The base of a pocket stapler stands on the desk, carries the hinge and turns the staple's legs under the paper. Sizes in mm; x runs forward from the hinge axis, z up from the desk.

- Hinge pin: 2.8 diameter, at z = 10.7. The lever's skirts straddle the base, 13.0 apart inside.
- Magazine: 10.8 wide, swings between the base's sides. A tab on each side (0.6 long, 1.3 high, 0.8 proud) rests at x = 26.1, z = 9.9. Stop it there from rising; let it sink 3. The magazine goes in from above, before the pin.
- Lift spring: 3.8 inside, stands at x = 16 and must not wander.
- Staple: legs 9.1 apart between centres arrive at x = 72.9; turn 3.3 of each inward.
- Press: 100 N, straight down over the staple.
- It also pries out old staples, 8.8 wide inside.
- Handled daily indoors; 500,000 a year.

Two cheeks 11.0 mm apart take the magazine with 0.1 mm a side. In 0.8 mm sheet the base is then 12.6 mm wide, which leaves 0.2 mm inside each skirt. It is one pressing in DC01, chromed against rust.

Each cheek has a slot that ends under a hook at z = 10.6. An open way in lies just behind the hook, so the magazine drops in and slides forward beneath it.

The nose widens to 17 mm to carry the anvil, which is raised to 2.4 mm. Its two pockets are 1.1 mm deep with a 3.2 mm radius; the outer edge of each leg lands on a 35° slope and curls inward. The cheeks stop short of the nose, so a raised rib carries the anvil past their ends.

A boss, 3.4 mm across at its foot, centres the spring. The rear tongue tapers in width and is coined to 0.3 mm at its edge, to slip under a crown.

CAD program (CadQuery, mm):

```python
"""Base."""

from math import cos, radians, sin, tan
import cadquery as cq

PIN_Z = 10.7
PIN_D = 2.8
PIVOT_D = PIN_D + 0.2
SIDE_PLAY = 0.1
REST = 3  # the magazine rests this far above level
STAPLE_W = 9.4
MAG_T = 0.6
CHANNEL_HALF = STAPLE_W / 2 + 0.1  # takes No. 10 staples
MAG_HALF = CHANNEL_HALF + MAG_T
STOP_X = 26
STOP_UP = -2.15
STOP_H = 1.3
BASE_T, BASE_R = 0.8, 0.6
BASE_HALF = MAG_HALF + SIDE_PLAY + BASE_T
HEEL, CHEEK_END, NOSE_TIP, NOSE_HALF, NOSE_FULL = 5.5, 63.6, 79.6, 8.5, 68.5
CHEEK_REAR, CHEEK_TOP, CHEEK_FRONT, CHEEK_HOOK = -2.8, 14.2, 28.3, 12.4  # behind the lever's skirts
STOP_W, STOP_END = 1.3, 5.4  # slot in the cheek; its top is a hook over the magazine's tab
STOP_Z = PIN_Z + (STOP_X + MAG_T / 2) * sin(radians(REST)) + (STOP_UP + STOP_H / 2) * cos(radians(REST)) + 0.04
STOP_SLOT = [(STOP_X - 2, CHEEK_TOP, 2), (STOP_X - 2, STOP_Z - 1.8, 0.5), (STOP_X - STOP_W / 2, STOP_Z - 1.8, 0.4),  # way in
             (STOP_X - STOP_W / 2 - 0.2, STOP_END, 0.6), (STOP_X + STOP_W / 2 - 0.2, STOP_END, 0.6), (STOP_X + STOP_W / 2 + 0.1, STOP_Z, 0.4),
             (STOP_X - 0.6, STOP_Z, 0.4), (STOP_X - 0.6, CHEEK_HOOK, 0.6)]
CHEEK = [(HEEL, 0), (HEEL, 2.4, 1), (3.8, 5.4, 3), (CHEEK_REAR, 8.1, 2.5), (CHEEK_REAR, CHEEK_TOP, 2.5), *STOP_SLOT, (CHEEK_FRONT, CHEEK_HOOK, 1.5),
         (CHEEK_FRONT, 9.0, 1), (30.5, 6.9, 4), (52, 2.1, 70), (CHEEK_END, 2.0, 0.4), (CHEEK_END, 0)]
FLOOR_HALF, NOSE_FROM = BASE_HALF - BASE_T - BASE_R, CHEEK_END + 1.0  # a relief parts the cheeks from the nose
REMOVER_TIP, REMOVER_HALF, REMOVER_EDGE, REMOVER_BEVEL = -3.1, 2.2, 0.3, 7  # coined, to slip under a No. 10 crown
BASE_PLAN = [(REMOVER_TIP, REMOVER_HALF, 1.5), (2, FLOOR_HALF, 6), (NOSE_FROM, FLOOR_HALF, 0.4),
             (NOSE_FROM, BASE_HALF, 0.5), (NOSE_FULL, NOSE_HALF, 5), (NOSE_TIP, NOSE_HALF, 5.5)]
ANVIL_Z, ANVIL_FOOT, ANVIL_TOP = 2.4, (65, 78.2, 7.6, 5.5), (68, 76, 6.5, 2.5)  # from, to, half width, corner radius
RIB_Z, RIB_FOOT, RIB_TOP = 2.0, (42, 70, 3.7, 3), (45, 69, 2.0, 1.6)  # carries the anvil past the cheeks' ends
POCKET_X, POCKET_Y, POCKET_CURL, POCKET_DEPTH = 72.95, 2.85, 3.2, 1.1
POCKET_W, POCKET_FLANK, POCKET_R = 0.9, 40, 0.5  # across the bottom, off the upright, and between the two
LIFT_X = 16
BOSS_D, BOSS_H = 2.2, 0.6


def rounded(corners):
    """The face inside an outline."""
    points = [c[:2] for c in corners]
    face = cq.Sketch().polygon(points + points[:1])
    for x, y, *radius in corners:
        if radius:
            face = face.vertices(cq.selectors.NearestToPointSelector((x, y, 0))).fillet(radius[0]).reset()
    return face


def both_sides(corners):
    """An outline from its half on one side of the x axis."""
    return corners + [(x, -y, *r) for x, y, *r in reversed(corners)]


def channel(half, under, top, t, r):
    """The section of a folded U."""
    return rounded([(-half, top), (-half, under, r + t), (half, under, r + t), (half, top),
                    (half - t, top), (half - t, under + t, r), (t - half, under + t, r), (t - half, top)])


def emboss(x, z, d, h, t):
    """A round boss with walls at 45 degrees, raised from the sheet's face at z, and the pit behind it."""
    boss = cq.Solid.makeCone(d / 2 + h, d / 2, h, cq.Vector(x, 0, z))
    return boss, cq.Solid.makeCone(d / 2 + h, d / 2, h, cq.Vector(x, 0, z - t))


def mound(foot, top, height, under):
    """A swell of the base's floor up to its face (under = 0) or to its underside (under = BASE_T)."""
    sections = []
    for z, (x0, x1, half, r) in ((BASE_T, foot), (height, top)):
        section = cq.Sketch().rect(x1 - x0 - 0.6 * under, 2 * half - 0.8 * under).vertices().fillet(r - 0.3 * under).reset()
        sections.append(section.moved(cq.Location(cq.Vector((x0 + x1) / 2, 0, z - under))))
    return cq.Workplane("XY").placeSketch(*sections).loft().faces(">Z").edges().fillet(1.6 - under)


def anvil(under):
    """The raised anvil with its rib and its two pockets."""
    rim, half = POCKET_CURL + under, POCKET_W / 2 + under * tan(radians(45 - POCKET_FLANK / 2))
    pocket = (
        cq.Workplane("XY")
        .placeSketch(whole([(half + rim * tan(radians(POCKET_FLANK)), 0), (half, rim, POCKET_R + under)]))
        .revolve(360, (0, 0, 0), (1, 0, 0))
    )
    raised = mound(ANVIL_FOOT, ANVIL_TOP, ANVIL_Z, under).union(mound(RIB_FOOT, RIB_TOP, RIB_Z, under))
    for y in (-POCKET_Y, POCKET_Y):
        raised = raised.cut(pocket.translate((POCKET_X, y, ANVIL_Z - POCKET_DEPTH + POCKET_CURL)))
    return raised


def remover_bevel():
    """What is coined down at the remover's tip."""
    slope = tan(radians(REMOVER_BEVEL))
    return (
        cq.Workplane("XZ", origin=(0, FLOOR_HALF, 0))
        .polyline([(REMOVER_TIP - 1, REMOVER_EDGE - slope), (REMOVER_TIP + (BASE_T - REMOVER_EDGE) / slope, BASE_T), (REMOVER_TIP - 1, BASE_T)])
        .close()
        .extrude(2 * FLOOR_HALF)
    )


def whole(half):
    """A section from its half on one side of the upright axis."""
    return rounded(half + [(-y, *rest) for y, *rest in reversed(half)])


cheeks = (
    cq.Workplane("XZ", origin=(0, BASE_HALF, 0))
    .placeSketch(rounded(CHEEK).push([(0, PIN_Z)]).circle(PIVOT_D / 2, mode="s").reset())
    .extrude(2 * BASE_HALF)
)
floor = cq.Workplane("XY").placeSketch(rounded(both_sides(BASE_PLAN))).extrude(BASE_T)
boss, pit = emboss(LIFT_X, BASE_T, BOSS_D, BOSS_H, BASE_T)

base = (
    cq.Workplane("YZ", origin=(-NOSE_TIP, 0, 0))
    .placeSketch(channel(BASE_HALF, 0, 2 * PIN_Z, BASE_T, BASE_R))
    .extrude(2 * NOSE_TIP)
    .intersect(cheeks)
    .union(floor)
    .union(anvil(0))
    .union(cq.Workplane(obj=boss))
    .cut(anvil(BASE_T))
    .cut(cq.Workplane(obj=pit))
    .cut(remover_bevel())
)

result = base
```
